This is the left half of a drone's camera housing; positions are aft and up from the tilt axis, and widths from the plane where the halves meet. A motor screws to its flat side, 24.5 mm out, by three M2 screws on a 15 mm circle round the axis; the right half has M2 threads at (2.5, 17.7) and (11, -17.2) for 30 mm screws, and 2 mm pins standing out 3 mm, a round one at (13, 18.8) and a diamond one, relieved along the line between the two, at (-10, -18.8), which must keep both sides on one axis. Inside are a lens plate, 39.6 mm wide, 32.6 mm high and 1.5 mm thick, its back 18.1 mm ahead, and a camera with its side 18.6 mm out, which reaches 18.3 mm aft and gives off 4.1 W through a 28 × 18 mm pad. Nothing may stand more than 31 mm from the axis; rain, up to 55 °C, 3,000 a year.

The housing is also the camera's radiator, which rules out plastic. Die-cast A380 gives a thin metal shell with its bosses at 3,000 a year; I set the wall at 1.3 mm. The pad fills 4.6 mm between camera and wall: at 6 W/mK it has 1.5 K/W, so 4.1 W costs about 6 K.

The half is a drafted cup, 43 mm long and about 45 mm high, with a bulge at the back for the camera's tail and leads. Its corners stay within about 29 mm of the tilt axis. The front is open for the lenses. The lens plate is glued in behind the opening's rim, which laps its end by 1 mm; the ribs behind it catch only 0.3 mm of that end, so the glue must hold it. The opening's upper and lower edges lean 3.2°, so the die's halves can shut there.

Both long screws enter from this side, so their countersunk holes run through full-depth bosses that grow out of the wall. The pin holes are 2.04 mm wide, an easy fit, and 3.8 mm deep. They are reamed in a jig to a position of 0.045 mm, because they alone align the two sides.

The part in CadQuery (millimetres):

```python
"""Left head shell."""

import math
import cadquery as cq


def tan(angle):
    return math.tan(math.radians(angle))


def oblong(x0, x1, y0, y1, radius=0):
    (x0, x1), (y0, y1) = sorted((x0, x1)), sorted((y0, y1))
    return [(x0, y0, radius), (x1, y0, radius), (x1, y1, radius), (x0, y1, radius)]


SHUT_OFF = 3.2  # the lean of a window's edges, along which the halves of a mould shut on each other
HOLLOW_D = 4.4
GIMBAL_SCREWS, SUNK_M2 = (7.5, 0, 360, 3), 4.5
HEAD_Y, HEAD_EDGE_Y, HEAD_WALL = 24.5, 20.5, 1.3
HEAD = [(-21.5, -18, 2), (-17, -21.7, 2), (18, -21.7, 1), (21.5, -13, 1), (21.5, 15, 1), (18, 23, 1), (-9, 23, 5), (-21.5, 17.8, 2)]  # about the pitch axis
HEAD_CHEEK = [(-20, -16.5, 2), (-15.5, -19.9, 2), (15, -19.9, 1), (19.5, -11.5, 1), (19.5, 10.5, 1), (8, 20.3, 4), (-8.5, 20.5, 5), (-20, 15.8, 2)]
HEAD_BACK, HEAD_WINDOW, HEAD_SCREWS = (24.4, -12, 15.5, 13), (18.8, 15.3), [(2.5, 17.7), (11, -17.2)]
HEAD_DOWELS = [(13, 18.8), (-10, -18.8)]
DOWEL_DEPTH = 3.8
DOWEL_SLIP_D = 2.04
LENS_PLATE_X, LENS_PLATE = -18.1, (39.6, 32.6, 1.5)  # its back


def legs_of(corners):
    """For each corner: its point, the ways to its neighbours, and how far its rounding reaches along them."""
    points = [cq.Vector(c[0], c[1]) for c in corners]
    for k, point in enumerate(points):
        back, on = points[k - 1] - point, points[(k + 1) % len(points)] - point
        reach = corners[k][2] if len(corners[k]) > 2 else 0
        yield point, back.normalized(), on.normalized(), min(reach, 0.48 * back.Length, 0.48 * on.Length)


def inset(corners, distance):
    """The outline moved inward all round (outward if negative)."""
    turn = math.copysign(1, sum(a[0] * b[1] - b[0] * a[1] for a, b in zip(corners, [*corners[1:], corners[0]])))
    moved = []
    for point, back, on, reach in legs_of(corners):
        first, second = cq.Vector(back.y, -back.x) * turn, cq.Vector(-on.y, on.x) * turn
        shift = (first + second) * (distance / (1 + first.dot(second)))
        moved.append((point.x + shift.x, point.y + shift.y, reach and max(reach - shift.dot(on), 0.25)))
    return moved


def outline(workplane, corners):
    """A closed wire through corners (u, v, reach), each rounded by an arc that reaches so far along both sides."""
    for k, (point, back, on, reach) in enumerate(legs_of(corners)):
        start, end = point + back * reach, point + on * reach
        workplane = workplane.lineTo(start.x, start.y) if k else workplane.moveTo(start.x, start.y)
        if reach:
            middle = (start + end) * 0.5
            share = (back - on).Length / 2
            crown = middle + (point - middle) * (share / (1 + share))
            workplane = workplane.threePointArc((crown.x, crown.y), (end.x, end.y))
    return workplane.close()


def stack(levels):
    """A ruled solid through (height, corners) levels, with the heights toward -y."""
    wires = [outline(cq.Workplane("XZ", origin=(0, -height, 0)), corners).val() for height, corners in levels]
    return cq.Workplane(obj=cq.Solid.makeLoft(wires, True))


def slab(corners, start, end, draft):
    """A prism that has the outline at start and narrows toward end by the draft."""
    return stack([(start, corners), (end, inset(corners, abs(end - start) * tan(draft)))])


def head_skin(wall=0):
    """The left half of the head, or the room inside a wall."""
    back_x, low, high, wide = HEAD_BACK
    start = -1 if wall else 0
    shell = stack([
        (start, inset(HEAD, wall)),
        (HEAD_EDGE_Y - 0.4 * wall, inset(HEAD, 0.55 + wall)),
        (HEAD_Y - wall, inset(HEAD_CHEEK, 0.5 * wall)),
    ])
    return shell.union(slab(inset(oblong(16, back_x, low, high, 1), wall), start, wide - wall, 2))


def head_window():
    """The die's halves shut on each other along its upper and lower edge, so these lean"""
    wide, high = HEAD_WINDOW
    near, far = (high + (wide / 2 - y) * tan(SHUT_OFF) for y in (-2, wide))
    corners = [(2, -near), (-wide, -far, 3), (-wide, far, 3), (2, near)]
    return outline(cq.Workplane("YZ", origin=(-24, 0, 0)), corners).extrude(LENS_PLATE_X - 1 + 24)


room = head_skin(HEAD_WALL)
for x, z in HEAD_SCREWS + HEAD_DOWELS:
    way = math.copysign(1, z)
    room = room.cut(slab(oblong(x - 2.1, x + 2.1, z - way * 2.1, z + way * 8, 2), 0, HEAD_Y, -1.5))
for z in (-9, 9):  # ribs behind the lens plate
    room = room.cut(slab(oblong(LENS_PLATE_X + 0.1, LENS_PLATE_X + 1.5, z - 3, z + 3), LENS_PLATE[0] / 2 + 0.3 - 0.6, HEAD_Y, -1.5))

half = head_skin().cut(room).cut(head_window())

# Three countersunk holes, and a 5 mm hole in their middle, through the wall that carries a motor
inside = cq.Workplane(cq.Plane((0, HEAD_WALL - HEAD_Y, 0), (-1, 0, 0), (0, 1, 0)))
half = (
    half.copyWorkplane(inside)
    .polarArray(*GIMBAL_SCREWS)
    .cskHole(2.2, SUNK_M2, 90)
    .pushPoints([(0, 0)])
    .hole(HOLLOW_D + 0.6)
)

half = (
    half.copyWorkplane(cq.Workplane("XZ", origin=(0, -HEAD_Y, 0)))
    .pushPoints(HEAD_SCREWS)
    .cskHole(2.2, SUNK_M2, 90)
)

# blind holes, ending in the drill's point
drill = (
    cq.Workplane("XY")
    .polyline([
        (0, 0.1),
        (DOWEL_SLIP_D / 2, 0.1),
        (DOWEL_SLIP_D / 2, -DOWEL_DEPTH),
        (0, -DOWEL_DEPTH - DOWEL_SLIP_D / 2 / tan(59)),
    ])
    .close()
    .revolve(360, (0, 0, 0), (0, 1, 0))
)
for x, z in HEAD_DOWELS:
    half = half.cut(drill.translate((x, 0, z)))

result = half
```
